This part is the foot of a palletizing robot's stand and passes all its loads into a level concrete slab 250 mm thick, in a dry hall. Measured from its centre, a steel tube of 635 mm outside diameter and 9.53 mm wall is welded upright on its top face. A flange ring of 740 mm diameter sits on the tube, 386 mm higher, and hangs over whatever is below. The robot weighs about 770 kg and can bring an overturning moment of 20 kN m from any side when it runs into an end stop. The foot must stay within 1,000 × 1,000 mm. We need 150 a year.

The moment sets the anchor spacing, and the ring overhead sets where a socket can get down to the nuts. I put eight M20 anchors in 22 mm holes, at the corners and mid-sides, 415 mm from the centre lines. That is 45 mm outside the ring's edge.

Three anchors 830 mm from the opposite row share 20 kN m, so each pulls 20 / (3 × 0.83) = 8 kN. The nearest ones act 97.5 mm out from the tube. Over a strip 195 mm wide, a 25.4 mm plate then sees about 37 MPa. When the robot tips over a corner, the anchor at the far corner stands √2 times as far from the plate's middle, 587 mm, and pulls 11.4 kN. It acts 269 mm out from the tube, over a strip 539 mm wide, and the plate sees about 53 MPa. That is still low for S235, which also welds well.

The plate is 900 mm square, plasma-cut, with holes drilled in a jig. A 560 mm opening saves 49 kg and leaves a 28 mm ledge inside the tube. The upper outer edge is broken 0.5 mm by grinder, and the plate is painted after welding.

CAD program (CadQuery, mm):

```python
"""Floor plate."""

import cadquery as cq

CLEAR = {3: 3.4, 4: 4.5, 5: 5.5, 6: 6.6, 8: 9, 10: 11, 12: 13.5, 20: 22}
PLATE_BREAK = 0.5


def grid(xs, ys):
    return [(x, y) for y in ys for x in xs]


FLOOR_W, FLOOR_T, FLOOR_HOLE, ANCHOR_PITCH = 900, 25.4, 560, 415
ANCHORS = [p for p in grid(*[(-ANCHOR_PITCH, 0, ANCHOR_PITCH)] * 2) if p != (0, 0)]

floor = (
    cq.Workplane("XY")
    .box(FLOOR_W, FLOOR_W, FLOOR_T, centered=(True, True, False))
    .edges("|Z")
    .fillet(10)
    .faces(">Z")
    .edges()
    .chamfer(PLATE_BREAK)
    .faces(">Z")
    .workplane(origin=(0, 0, FLOOR_T))
    .hole(FLOOR_HOLE)
    .pushPoints(ANCHORS)
    .hole(CLEAR[20])
)

result = floor
```
